The visible front of a small robot wheel. The part clamps the tyre onto the steel motor cup and comes off when the tyre is changed. Heights are outward from the cup's flat face.

- Cup: three M2.5 threads at 12.2 mm radius, 120° apart, for countersunk screws with 5.6 mm heads.
- Shaft head: 10 mm diameter, 1.3 mm high, stays visible and gives the centre.
- Tyre: a rubber lip outward from 27.4 mm radius stands 0.2 mm proud of the cup and must be pressed flush. The tyre's recess is 30.2 mm in radius, and its side wall ends at 2.2 mm. Both radii are as moulded; stretched onto the cup, they grow by about 0.5 mm.
- A stick-on film, 58 mm outside, 14.2 mm inside and 0.2 mm thick, hides the screws and ends flush with the tyre.
- Knocks against furniture, wet floors, -25 to 45 °C.
- Production: 50,000 a year.

Knocks in the cold and a visible surface suit PC-ABS, injection moulded in a plain two-plate mould.

The film takes 0.2 of the 2.2 mm available, so the disc is 2 mm thick. That is enough to sink the screw heads 0.1 mm below the surface, where they cannot show through the film. Its underside presses the tyre's lip down by 0.2 mm all round. The rubber takes some 30 N for the full 0.2 mm, and under that load the disc, held only by the screws at 12.2 mm radius, bends up about 0.2 mm at the rim; with a flat disc, lip and rim would therefore stay about 0.1 mm proud. So the disc is moulded with a dish outside the screws only: from 15.5 mm radius it slopes down to a rim 0.2 mm lower than its flat middle, and the lip bends it flat.

The disc is 59.4 mm across, 0.5 mm clear of the tyre's recess on each side as moulded and about 1 mm once the tyre is stretched on, which leaves room for the stub of the gate at the rim. Outside the film the rim, once bent flat, drops to 1.4 mm, forming a narrow groove between film and tyre.

A 10.2 mm bore centres the disc on the shaft's head, with a small chamfer underneath to find it. Round the bore the face curves down at 2.4 mm radius to the head's own height, so head and cover meet level at the bottom of a shallow recess.

CAD program (FreeCAD, mm):

```python
"""Face cover. Origin: the middle of the face that lies on the cup."""

import math
import FreeCAD as App
import Part
from FreeCAD import Vector

FACE_Z = 33
REBATE_R = 30.2
FILM_R, FILM_T = 29, 0.2
RECESS_R, RECESS_DEPTH, RECESS_COVE = 7.1, 0.9, 2.4
COVER_R = REBATE_R - 0.5  # leaves room for the gate's stub
COVER_T = 2
DISH_R, DISH = 15.5, 0.2  # starts clear of the screw heads; the tyre's lip bends it flat
COVER_Z = FACE_Z - FILM_T - COVER_T
GROOVE_DEPTH = 0.8
COVER_SCREW_R = 12.2
COVER_SCREW_ANGLES = (0, 120, 240)
COVER_SCREW_HEAD = 5.6
COVER_SCREW_SUNK = 0.1
HEAD_D = 10
HEAD_HIGH = FACE_Z - RECESS_DEPTH - COVER_Z
LEAD_IN = 0.3


def polar(r, degrees):
    return r * math.cos(math.radians(degrees)), r * math.sin(math.radians(degrees))


def ring_of(r, angles):
    return [polar(r, a) for a in angles]


def polyline(*points):
    """The edges through these (radius, height) points."""
    return Part.makePolygon([Vector(r, 0, z) for r, z in points]).Edges


def arc(centre, radius, start, end):
    """An arc about a (radius, height) point, between two angles in degrees."""
    points = [polar(radius, a) for a in (start, (start + end) / 2, end)]
    return Part.Arc(*[Vector(centre[0] + x, 0, centre[1] + z) for x, z in points]).toShape()


bore_r, rim = HEAD_D / 2 + 0.1, FACE_Z - GROOVE_DEPTH - COVER_Z - DISH
cove_r = RECESS_R - math.sqrt(RECESS_COVE**2 - (RECESS_COVE - COVER_T + HEAD_HIGH) ** 2)
cove_angle = math.degrees(math.asin((RECESS_R - cove_r) / RECESS_COVE))
fillet_r = 0.5

section = polyline((cove_r, HEAD_HIGH), (bore_r, HEAD_HIGH), (bore_r, LEAD_IN), (bore_r + LEAD_IN, 0), (DISH_R, 0), (COVER_R, -DISH), (COVER_R, rim),
                   (FILM_R + fillet_r, rim))
section.append(arc((FILM_R + fillet_r, rim + fillet_r), fillet_r, 270, 180))
section += polyline((FILM_R, rim + fillet_r), (FILM_R, COVER_T - DISH), (DISH_R, COVER_T), (RECESS_R, COVER_T))
section.append(arc((cove_r, HEAD_HIGH + RECESS_COVE), RECESS_COVE, 270 + cove_angle, 270))
cover = Part.Face(Part.Wire(section)).revolve(Vector(0, 0, 0), Vector(0, 0, 1), 360)

hole_r, sink_r = 1.35, COVER_SCREW_HEAD / 2 + COVER_SCREW_SUNK
sink_depth = sink_r - hole_r  # 90 degree countersink
for x, y in ring_of(COVER_SCREW_R, COVER_SCREW_ANGLES):  # under the film
    cover = cover.cut(Part.makeCylinder(hole_r, COVER_T + 2, Vector(x, y, -1)))
    cover = cover.cut(Part.makeCone(hole_r, sink_r, sink_depth, Vector(x, y, COVER_T - sink_depth)))

result = cover
Part.show(result)
```
